- Turns an axle's rotation into a 2.5 mm throw for a link that moves a toy spider's legs.
- Datum: the plane on which the link runs, z = 0; z points inward along the axle.
- The 2 mm steel axle ends at z = 0.95. From there to z = 4.75 it has a flat, 0.7 mm from its axis. Both ends have the flat on the same side.
- One identical part goes on each end, and the two throws must come out opposite.
- The link is 2.2 mm thick with a 3.5 mm bore, and is kept on by a 1.7 by 4 mm screw with a 5 mm washer head.
- A gearbox lid lies at z = 4.95.
- At one end a 14 mm tyre, about 14.4 mm when stretched on its hub, turns beside the disc from z = 1.05 to z = 3.85. Its axis is 11.7 mm from the axle's.
- A cloth skirt starts 3.8 mm below the axle at z = 2.95 and falls outward at 45 degrees.
- 500 rpm; up to 6.4 N on the throw if a leg is held.
- Make 400,000 a year.

If the throw runs parallel to the flat, the same part turned round on the other end points the opposite way. That is what the bore does: it is blind, flatted and 1.92 mm across, and the axle bottoms in it, so both angle and depth set themselves.

The link runs on a boss moulded with the disc, 3.4 mm across and 2.3 mm long. That leaves 0.1 mm of play in the bore and 0.1 mm under the washer. Acetal serves as the bearing. At 6.4 N the boss bends at about 2 MPa.

The disc is 8.6 mm across, just enough to carry the boss, and 2 mm thick. It can't grow much: the stretched tyre is only about 0.2 mm away. A 0.3 mm chamfer on its inner rim gives the skirt more room. A 4 mm hub reaches inward to z = 4.75, 0.2 mm short of the lid.

The model, in build123d:

```python
"""Crank disc. Its outer face is z = 0; the boss for a link stands at +x."""

import math
from build123d import *

DRAFT = 0.7  # degrees, on the hub; the disc's rim, the link's boss and the bores are straight
FIRM_PRESS = 0.08
THROW = 2.5
AXLE_D = 2
AXLE_END = 14.2
AXLE_FLAT = 0.7
HUB_X, HUB_BOSS = 10.4, 4  # the hub's inner end, along the axle from its middle like AXLE_END and CRANK_FACE_X; the hub's diameter
DISC_D, DISC_T, CRANK_FACE_X = 8.6, 2, 15.15
LINK_T = 2.2
PIVOT_D, PIVOT_PLAY = 3.4, 0.1  # links run on moulded bosses, under washer-head screws; this end play lets a foot sag 1.2
PIVOT_END_X = CRANK_FACE_X + LINK_T + PIVOT_PLAY
BOARD_SCREW = (1.7, 1.35, 2)
LOW = (Align.CENTER, Align.CENTER, Align.MIN)


def lean(height, draft=DRAFT):
    """How far a drafted wall leans over a height."""
    return abs(height) * math.tan(math.radians(draft))


def post(at, root, tip, d, draft=DRAFT):
    """A round post or core pin along z, d across at its tip and wider toward its root."""
    plane = Plane((*at, root), z_dir=(0, 0, tip - root))
    if not draft:
        return Solid.make_cylinder(d / 2, abs(tip - root), plane)
    return Solid.make_cone(d / 2 + lean(tip - root, draft), d / 2, abs(tip - root), plane)


def block(xs, ys, zs):
    low, high = zip(*map(sorted, (xs, ys, zs)))
    return Solid.make_box(*(b - a for a, b in zip(low, high)), Plane(low))


def turned(*profile, at=(0, 0)):
    """A solid of revolution about z from its corners (radius, z)."""
    face = Face(Wire.make_polygon([(at[0] + r, at[1], z) for r, z in profile]))
    return Solid.revolve(face, 360, Axis((*at, 0), (0, 0, 1)))


def lead_in(at, mouth, way, d, size=0.2):
    """The chamfer at the mouth of a bore along z; way points into the bore."""
    return turned((0, mouth), (d / 2 + size, mouth), (d / 2 - 0.1, mouth + way * (size + 0.1)), (0, mouth + way * (size + 0.1)), at=at)


def axle_seat(face_x):
    """The blind, flatted bore for the axle; the disc's outer face, z = 0, lies face_x from the axle's middle, and the flat lies toward -y."""
    mouth, bore = face_x - HUB_X, AXLE_D - FIRM_PRESS
    return [post((0, 0), mouth, face_x - AXLE_END, bore, 0) & block((-2, 2), (-AXLE_FLAT, 2), (0, mouth)), lead_in((0, 0), mouth, -1, bore)]


with BuildPart() as disc:
    Cylinder(DISC_D / 2, DISC_T, align=LOW)
    chamfer(disc.faces().sort_by(Axis.Z)[-1].edges(), 0.3)  # clears the skirt
    add(post((0, 0), DISC_T, CRANK_FACE_X - HUB_X, HUB_BOSS))
    add(post((THROW, 0), 0, CRANK_FACE_X - PIVOT_END_X, PIVOT_D, 0))
    chamfer(disc.faces().sort_by(Axis.Z)[0].edges(), 0.15)
    add(post((THROW, 0), -3, DISC_T, BOARD_SCREW[1], 0), mode=Mode.SUBTRACT)
    add(axle_seat(CRANK_FACE_X), mode=Mode.SUBTRACT)

result = disc.part
```
